Lower end plate of a router's vertical axis, hung under the carriage.

- Datum: Z screw axis on the upper face; x across, y rearward.
- Screw end: a 22 x 7 mm ball bearing at the origin, free to float lengthwise.
- Two 16 mm guide shafts at (±32, 0) end in it and are drawn down by M6 screws from below.
- Carriage block: lies on the plate from y = 42 to 90, with M6 threads at (±38, 52) and (±38, 80) and 5 mm pins at (±20, 66), the one at x = +20 a diamond pin relieved along x.
- A limit switch bracket stands on top, M3 at (5.6, 37.5) and (13.6, 37.5).
- The spindle passes in front, its shell at y = -38. Boards slide beneath, so nothing may hang below.
- Load: the slide can be driven onto it with 2,120 N near the screw axis.
- 800 a year, coolant spray.

All the accuracy lies in the bearing bore, the shaft seats and the pin holes, so I mill them in one clamping from 15 mm 6061 plate and anodise it. The outline is a plain 96 x 115 mm rectangle from y = -25 to 90, which clears the spindle by 13 mm.

The plate is a cantilever. A stalled slide pushes it away from the carriage's front edge, so it bends most at the front screws, with 2,120 x 52 = 110 N m. Their counterbores leave 74 x 15 mm there, which gives about 40 MPa, a sixth of the yield strength of 6061-T6. The front pair of carriage screws then pulls about 2.3 kN each, which M6 takes.

The 22 mm bore goes right through, so the bearing can float. The shaft seats are 4 mm deep, with the rest of the thickness left for the screws. All six M6 heads sit in 6.5 mm counterbores and the underside stays clear for the board. The pin holes are plain 5 mm bores, and the bracket threads are blind, 8 mm deep.

The model, in CadQuery:

```python
"""Bottom plate."""

import cadquery as cq

PITCH = {2: 0.4, 3: 0.5, 4: 0.7, 5: 0.8, 6: 1, 8: 1.25}  # ISO metric coarse
CLEAR = {3: 3.4, 4: 4.5, 5: 5.5, 6: 6.6, 8: 9}
COUNTERBORE = {5: (10, 5.5), 6: (11, 6.5)}  # diameter, depth
RUN_OUT = 3  # pitches drilled below a blind thread
LEAD_IN = 0.5  # chamfer at the mouth of a seat; seats are bored H7 for shafts, bushes, ball nuts and bearings as sold
PLATE = 15  # all frame plates
CORNER_R = 3
DOWEL_D = 5
SMALL_DEEP = 8
SWITCH_CAM = 14.4  # the cam's face, midway between switching (14.8) and bottoming (14)
ANGLE_SLOTS = (-2, 6)
ANGLE_SLOT_Z = -8
BEARING_OD = 22
SEAT_DEEP = 4
CARRIAGE_T = 48
Z_REACH = 66  # Z screw ahead of the X screw
Z_PLATE_W = 96
BOTTOM_FRONT = -25
BOTTOM_BACK = Z_REACH + CARRIAGE_T / 2
BOTTOM_SCREWS = [(i * 38, Z_REACH + j * 14) for i in (-1, 1) for j in (-1, 1)]
BOTTOM_DOWELS = [(-20, Z_REACH), (20, Z_REACH)]
Z_SHAFT_D, Z_SHAFT_X = 16, 32
Z_SHAFTS = [(-Z_SHAFT_X, 0), (Z_SHAFT_X, 0)]
RIB_X = 22
BOTTOM_SWITCH = (RIB_X - SWITCH_CAM, 29.5)
BRACKET_HOLES = [(BOTTOM_SWITCH[0] + x, BOTTOM_SWITCH[1] - ANGLE_SLOT_Z) for x in ANGLE_SLOTS]
UNDERSIDE = cq.Plane(origin=(0, 0, -PLATE), xDir=(-1, 0, 0), normal=(0, 0, -1))

plate = (
    cq.Workplane("XY")
    .moveTo(0, (BOTTOM_FRONT + BOTTOM_BACK) / 2)
    .rect(Z_PLATE_W, BOTTOM_BACK - BOTTOM_FRONT)
    .extrude(-PLATE)
    .edges("|Z")
    .fillet(CORNER_R)
)

# the floating bearing's bore and the shafts' blind seats
plate = (
    plate.pushPoints([(0, 0)])
    .hole(BEARING_OD)
    .pushPoints(Z_SHAFTS)
    .hole(Z_SHAFT_D, SEAT_DEEP)
    .faces(">Z")
    .edges("%CIRCLE")
    .filter(lambda e: e.radius() > CORNER_R + 1)
    .chamfer(LEAD_IN)
)

# threads for the limit switch's bracket, and dowel holes
plate = (
    plate.pushPoints(BRACKET_HOLES)
    .hole(3, SMALL_DEEP)
    .pushPoints(BRACKET_HOLES)
    .hole(3 - PITCH[3], SMALL_DEEP + RUN_OUT * PITCH[3])
    .pushPoints(BOTTOM_DOWELS)
    .hole(DOWEL_D)
)

# screws from below, into the shafts and the bottom
plate = (
    plate.copyWorkplane(cq.Workplane(UNDERSIDE))
    .pushPoints(Z_SHAFTS + BOTTOM_SCREWS)
    .cboreHole(CLEAR[6], *COUNTERBORE[6])
)

result = plate
```
